A cross table runs on two profile rails along a welded base frame, and each rail needs a true, threaded bed on top of its runner. The runner is a 100 mm square mild steel tube with 8 mm walls and 16 mm corner radii; the rail is 1620 mm long, 23 mm wide and 22 mm high, with M6 screws on its centreline every 60 mm, the first 30 mm from the end, reaching 12 mm below it. The rail's top must stay below the face of the surrounding deck, 45 mm above the runner, one carriage can press down with 4.3 kN, and 240 beds are needed a year.

The bed must be flat over 1620 mm and hold threads, and the tube's wall offers neither: it is only 8 mm thick, and planing would thin it. So a flat bar of S235, which welds to the runner, is sawn to the rail's length. It is planed, drilled and tapped once the frame is welded, so that welding distortion is cut away.

At 15 mm thick it takes the screws' full 12 mm, two diameters of thread. With the rail on it the top stands 37 mm above the runner, 8 mm below the deck's face. The 50 mm width leaves 9 mm of the tube's 68 mm flat on each side for the weld. Strength does not decide anything: 4.3 kN over an 84 x 23 mm patch is 2.2 MPa. The 27 holes go right through.

The part in build123d (millimetres):

```python
"""Rail seat."""

from functools import cache
from build123d import *

LOW = (Align.CENTER, Align.CENTER, Align.MIN)
UP = Rot(0, 0, 0)
RAIL_SEAT = (50, 15)
RAIL_PITCH = 60
LONG_RAIL = 1620


def on(way, points):
    """Places at the points, whose z axes look the given way."""
    return [Pos(*p) * way for p in points]


def drill(d, places, depth):
    with Locations(*places):
        Hole(d / 2, depth)


def block(size, place=(0, 0, 0), mode=Mode.ADD):
    with Locations(place):
        Box(*size, align=LOW, mode=mode)


def on_rail(length, z=0):
    """The screws of a rail that lies along x."""
    count = length // RAIL_PITCH
    return [((k - (count - 1) / 2) * RAIL_PITCH, 0, z) for k in range(count)]


@cache
def make_rail_seat():
    with BuildPart() as part:
        block((LONG_RAIL, *RAIL_SEAT))
        drill(6, on(UP, on_rail(LONG_RAIL)), RAIL_SEAT[1])
    return part.part


result = make_rail_seat()
```
